- Covers the data radio on the right side of a survey drone, carries its antenna, and lets out the warm air from the electronics housing.
- Datum: the craft's centre, x to the right, z up from the base plate's top.
- Base plate: 3.4 mm holes at x = 101, y = ±30. Its edge is at x = 106.
- Housing: a flat wall at x = 71, rising to z = 39. An opening in it, 20 mm wide and up to z = 15, brings the air and a lead.
- Radio: 22 x 44 x 13 mm on the plate, centred at x = 91.
- Antenna: upright, on an M6 threaded stem 7 mm long with a 3 mm nut. Its lead needs a loose loop above the radio.
- Drips from above, dust, light knocks.
- 50 a year.

The housing wall and base plate already close two sides, so the pod is a box open towards both. At 50 a year I print it in PA12, which needs no mould and lets radio waves through, and then paint it.

It runs from x = 71.5, a 0.5 mm gap from the housing, to the plate's edge at 106. It is 70 mm long, 40 mm high and has 2 mm walls. That leaves 25 mm between radio and roof for the antenna's stem, nut and looped lead.

Seven upright slots, 18 x 2.5 mm, let the air out. They are in the outer wall because drips fall on the roof. The roof has only the antenna's 6.6 mm hole, which the antenna itself covers. Some water can still run in at the gap beside the housing, so that is to be tested.

Two bosses in the outer corners take M3 inserts from below, so the screw heads stay outside under the plate. They merge with the walls, which stiffens both.

CAD program (build123d, mm):

```python
"""Side pod."""

from build123d import *

M6 = 6
INSERT_D = 4
INSERT_HOLE_L = 7
BOSS_D = 9
PLATE_R = 3
PRINT_PLAY = 0.3
VENT_W = 2.5
POD_IN, POD_OUT, POD_L, POD_H, POD_WALL, ANTENNA_X = 71.5, 106, 70, 40, 2, 79


def corners(x, y):
    return [(x, y), (-x, y), (-x, -y), (x, -y)]


POD_HOLES = corners(101, 30)
UP = (Align.CENTER, Align.CENTER, Align.MIN)
CUT = Mode.SUBTRACT
antenna = True

with BuildPart() as part:
    for inset, mode in ((0, Mode.ADD), (POD_WALL, CUT)):
        with BuildSketch() as plan:
            with Locations((POD_IN, 0)):
                Rectangle(POD_OUT - POD_IN - inset, POD_L - 2 * inset, align=(Align.MIN, Align.CENTER))
            fillet(plan.vertices().group_by(Axis.X)[-1], PLATE_R - inset)
        extrude(amount=POD_H - inset, mode=mode)
        if not inset:
            fillet(part.edges().group_by(Axis.Z)[-1].sort_by(Axis.X)[1:], 2)
    with Locations(*[p for p in POD_HOLES if p[0] > 0]):
        Cylinder(BOSS_D / 2 - 0.5, INSERT_HOLE_L + 3, align=UP)
        Cylinder(INSERT_D / 2, INSERT_HOLE_L, align=UP, mode=CUT)
    if antenna:
        with Locations((ANTENNA_X, 0)):
            Hole(M6 / 2 + PRINT_PLAY)
    with BuildSketch(Plane.YZ.offset(POD_OUT)):  # vents
        with Locations((0, POD_H / 2)), GridLocations(6, 0, 7, 1):
            SlotOverall(18, VENT_W, rotation=90)
    extrude(amount=-POD_WALL, mode=CUT)

result = part.part
```
